Paper pads rise out of a crumpler, and a pair of these guides must turn them forward to the operator. Take the guide's hinge axis as datum. An arm holds the rear end 34 mm ahead of the axis and 17 mm above it, by an M8 screw with a 15.4 mm locating spigot and a 6 mm peg beside it, 2.5 mm ahead of the screw and 13.6 mm above it, that stops rotation. Pads come up 70 mm ahead of the axis. They should pass under a smooth crest about 240 mm ahead and 150 mm up, where an upright is clamped to the side of the guide, and then be led down toward the front. The front end may reach 700 mm ahead. Someone may lean on that end with 20 N, and hands will brush it. Two a year.

A smooth curve that guides paper and weighs little is best bent from round rod. I use 8 mm rod with a 250 mm radius over 60 degrees behind the crest and a gentler 420 mm radius over 53 degrees in front of it. The two arcs meet tangentially at the top, so pads find no kink.

Leaning on the front end is the hard case: 20 N × 561 mm = 11.2 N m where the rail leaves its rear eye, or 224 MPa on 50 mm³. Mild steel with 235 MPa would have almost nothing in hand, so it is S355.

Both ends are bent into open eyes of 12 mm centreline radius. The rear eye is 16 mm inside and drops over the 15.4 mm spigot, and its open mouth takes the peg. The front eye turns the cut end inward, toward the rail. The rim of that end still lies at the outside of the eye, where a hand sliding forward along the rail would catch a square edge, so it gets a 0.5 mm chamfer all round before the rod is bent. Zinc plating protects the finished bend.

The model, in build123d:

```python
"""Handler rail.

The origin is the crest of the rod's centreline, with X to the rear and Y up; the hinge axis lies at (240, -148).
APEX is the crest's place in the whole machine, and cancels out here.
"""

import math
from build123d import *

def polar(length, angle):
    return Vector(length * math.cos(math.radians(angle)), length * math.sin(math.radians(angle)))


WIRE = 8
APEX = Vector(185, 553)
FRONT_ARC, REAR_ARC, LOOP = (420, 53), (250, 60), (12, 276)  # radius, angle
RAIL_EYE = APEX - Vector(0, REAR_ARC[0]) + polar(REAR_ARC[0] - LOOP[0], 90 - REAR_ARC[1])


def rail_start():
    """The free end of the rail's rear eye, about the apex, and the way in which the wire leaves it."""
    angle = 90 - REAR_ARC[1] - LOOP[1]
    return RAIL_EYE - APEX + polar(LOOP[0], angle), angle + 90


(front_r, front), (rear_r, rear), (loop_r, loop) = FRONT_ARC, REAR_ARC, LOOP
start, way = rail_start()
with BuildPart() as part:
    with BuildLine():
        CenterArc(RAIL_EYE - APEX, loop_r, way - 90, loop)
        CenterArc((0, -rear_r), rear_r, 90 - rear, rear)
        CenterArc((0, -front_r), front_r, 90, front)
        CenterArc(Vector(0, -front_r) + polar(front_r + loop_r, 90 + front), loop_r, front - 90, -loop)
    with BuildSketch(Plane(start, x_dir=polar(1, way + 90), z_dir=polar(1, way))):
        Circle(WIRE / 2)
    sweep()
    chamfer(part.faces().filter_by(GeomType.PLANE).sort_by(Axis.X)[0].edges(), 0.5)  # the front end's rim, which a hand meets

result = part.part
```
